We need the flange that joins a small high-vacuum pump to its chamber. Measure everything down from the inlet face, on the pump axis.

- Chamber side: ISO 3669 DN 63 CF with copper gasket. Outside 114 x 17.5 mm; eight 8.4 mm holes on 92.2 mm; recess 82.5 mm wide and 1.2 mm deep; knife edge at 77.2 mm, 0.65 mm down, with a 20° flank; leak-test grooves.
- Pump side: a 304L neck with a 73.5 mm shoulder at 24.5 mm. Its 68.95 mm spigot rises to 18 mm below the face and has a 66 mm bore.
- An aluminium bearing carrier, 68.09 mm across and 4.5 mm thick, has its underside at 6 mm. It must stay concentric with the neck and tight through a bake.

The flange is baked at 120 °C. A seized rotor can put 660 Nm through it. Build rate is 1,500 a year.

The joint to the neck must be leak-tight and bakeable, so I match its 304L and turn the flange from hollow bar. The neck's spigot enters a 69 mm bore 6.5 mm deep and is welded at its end, from inside. The remaining crevice then opens to the air, not to the vacuum.

Welding can distort the ring. The 68 mm carrier seat and the knife edge are therefore finished afterwards, in one setting. The seat gives the carrier 0.09 mm of interference; aluminium expands more than stainless, so baking tightens it.

Between weld and carrier the throat is 66 mm, the same as the neck. Two grooves, 5 mm wide and 3 mm deep, reach the gasket recess between bolt holes for leak testing. A seizure puts 660 / 0.0461 / 8 = 1.8 kN sideways at each bolt position. The finished weldment is passivated and vacuum-cleaned.

CAD program (build123d, mm):

```python
"""Inlet flange, built upward from its lower end at z = 0; the inlet face, the brief's datum, is at z = 24.5.

The constants in _Z are heights above the pump's underside, where the inlet face is at 155.
"""

from math import radians, tan
from build123d import *

EDGE = 0.2  # broken edges
FLANGE_D, FLANGE_T, FLANGE_Z, INLET_Z, FLANGE_HUB_D, THROAT_D = 114, 17.5, 130.5, 155, 72, 66
BOLT_CIRCLE, BOLT_HOLE, BOLT_HOLES, BOLT_AT = 92.2, 8.4, 8, 22.5
RECESS_D, RECESS_DEPTH, KNIFE_D, KNIFE_DEPTH, KNIFE_FLANK = 82.5, 1.2, 77.2, 0.65, 20
LEAK_W, LEAK_DEPTH, LEAK_R, LEAK_AT = 5, 3, 43, 90
WELD_D = 69
WELD_Z = 137
SPIDER_Z = 149
SPIDER_D = 68


def stepped(origin, *steps, bore=False):
    """Turned contour as (diameter, z above origin), from steps of (diameter, top[, chamfer])."""
    way, points, low = -1 if bore else 1, [], 0
    for i, (d, top, *given) in enumerate(steps):
        c, high = given[0] if given else EDGE, top - origin
        proud = [c > 0 and (not 0 <= j < len(steps) or way * (d - steps[j][0]) > 2 * c) for j in (i - 1, i + 1)]
        points += [(d - 2 * way * c, low), (d, low + c)] if proud[0] else [(d, low)]
        points += [(d, high - c), (d - 2 * way * c, high)] if proud[1] else [(d, high)]
        low = high
    return points


def section(outside, inside=None):
    """Half section between two contours, to revolve."""
    inside = inside or [(0, outside[0][1]), (0, outside[-1][1])]
    with BuildSketch(Plane.XZ) as half:
        Polygon(*[(d / 2, z) for d, z in outside + inside[::-1]], align=None)
    return half.sketch.face()


def flange_contours():
    face = INLET_Z - FLANGE_Z
    foot = KNIFE_DEPTH + ((RECESS_D - KNIFE_D) / 2 - EDGE) * tan(radians(KNIFE_FLANK))
    knife = [(KNIFE_D - 0.4, face - RECESS_DEPTH), (KNIFE_D, face - KNIFE_DEPTH),
             (RECESS_D - 2 * EDGE, face - foot), (RECESS_D, face - foot + EDGE), (RECESS_D, face)]
    return (stepped(FLANGE_Z, (FLANGE_HUB_D, INLET_Z - FLANGE_T), (FLANGE_D, INLET_Z, 0.6)),
            stepped(FLANGE_Z, (WELD_D, WELD_Z), (THROAT_D, SPIDER_Z), (SPIDER_D, INLET_Z - RECESS_DEPTH), bore=True) + knife)


with BuildPart() as flange:
    revolve(section(*flange_contours()))
    with BuildSketch(Plane.XY.offset(INLET_Z - FLANGE_Z)):
        with PolarLocations((LEAK_R + FLANGE_D / 2) / 2, 2, LEAK_AT):
            SlotCenterToCenter(FLANGE_D / 2 - LEAK_R, LEAK_W)
    extrude(amount=-LEAK_DEPTH, mode=Mode.SUBTRACT)
    with PolarLocations(BOLT_CIRCLE / 2, BOLT_HOLES, BOLT_AT):
        Hole(BOLT_HOLE / 2)

result = flange.part
```
